- Plugs a round opening in the side of a robot's hollow aluminium elbow, left over from casting it.
- The opening is bored to 50 mm H7 with a 0.8 mm lead-in. The bore is 10 mm long and then opens into the housing, where motor leads run.
- Round it lies a flat milled face, 70 mm across.
- It carries no load, but must stay in while the elbow swings at up to 238°/s and stops hard.
- Weld shop: dust, splash, IP54.
- 400 are needed a year.

No load and a round seat point to a press-in plug, with screws only to keep it there. Acetal gives a little when pressed, doesn't rust and turns quickly from a sawn slice of bar; 400 a year wouldn't pay for a mould.

The plug is 10 mm long, as long as the bore, so nothing sticks out toward the leads. It measures 50.09 mm, which makes it tight in the 50 mm bore, and 0.8 mm chamfers start it straight. The press fit centres it, three screws hold it, and an O-ring does the sealing: 2 mm cord in a groove of 47 mm root diameter has 1.5 mm of room, a squeeze of a quarter.

A 68 mm flange, 4 mm thick, stops the plug at depth and stays inside the 70 mm face. On it stands a 37 mm boss with a 24 mm recess.

With the press fit alone, the plug could work loose. Over 50 mm, acetal shrinks about 0.0044 mm more per °C than the aluminium round it, so the 0.065 to 0.09 mm by which it is tight is gone 15 to 20 °C below the temperature at which it was pressed in, and creep takes more. Only the O-ring's friction would then keep it in. So the flange has three 3.4 mm holes evenly spaced on a 60 mm circle, for M3 x 8 button-head screws, which reach 4 mm into the housing. They go in with thread locker, since acetal creeps under their heads too. The housing's designer is asked for three M3 threads to match in the milled face, 6 mm deep; their drill goes 8 mm into the 10 mm wall, so they stay blind and let no dust in. Once pressed in, the plug can't be turned by hand, so two M3 x 25 screws, put loosely through the flange into the threads, guide it on its way in.

CAD program (OpenSCAD, mm):

```openscad
// Elbow cap.

$fn = 180;

eps = 0.01;

clear_m3 = 3.4;
elbow_cap_bore = 50;

spigot_d = elbow_cap_bore + 0.09;
spigot_end = -10;
flange_d = 68;
flange_top = 4;
boss_d = 37;
boss_top = 7;
chamfer = 0.8;
boss_chamfer = 0.75;

inside_d = 24;
inside_floor = 1;
inside_chamfer = 0.4;

// groove: root diameter, where it begins, width
groove_root = elbow_cap_bore - 3;
groove_start = -7;
groove_wide = 2.65;

// M3 x 8 button heads, into threads in the housing's milled face
screws_pcd = 60;
screws_count = 3;
screws_depth = 4.5;
point = tan(20) / 2;      // height of a 140 degree drill point, in diameters


// Revolves a profile of corners [diameter, level] about the Z axis.
module spun(profile) {
    rotate_extrude()
        polygon([for (p = profile) [p[0] / 2, p[1]]]);
}

module blank() {
    difference() {
        spun([
            [0, spigot_end],
            [spigot_d - 2 * chamfer, spigot_end],
            [spigot_d, spigot_end + chamfer],
            [spigot_d, 0],
            [flange_d - 2 * chamfer, 0],
            [flange_d, chamfer],
            [flange_d, flange_top - chamfer],
            [flange_d - 2 * chamfer, flange_top],
            [boss_d, flange_top],
            [boss_d, boss_top - boss_chamfer],
            [boss_d - 2 * boss_chamfer, boss_top],
            [inside_d + 2 * inside_chamfer, boss_top],
            [inside_d, boss_top - inside_chamfer],
            [inside_d, inside_floor],
            [0, inside_floor]
        ]);

        // O-ring groove
        translate([0, 0, groove_start])
            difference() {
                cylinder(d = groove_root + 6, h = groove_wide);
                translate([0, 0, -eps])
                    cylinder(d = groove_root, h = groove_wide + 2 * eps);
            }
    }
}

module drill(d, depth) {
    spun([[0, 0.5], [d, 0.5], [d, -depth], [0, -depth - d * point]]);
}

difference() {
    blank();

    // screws
    for (k = [0 : screws_count - 1])
        rotate([0, 0, 360 * k / screws_count])
            translate([screws_pcd / 2, 0, flange_top])
                drill(clear_m3, screws_depth);
}
```
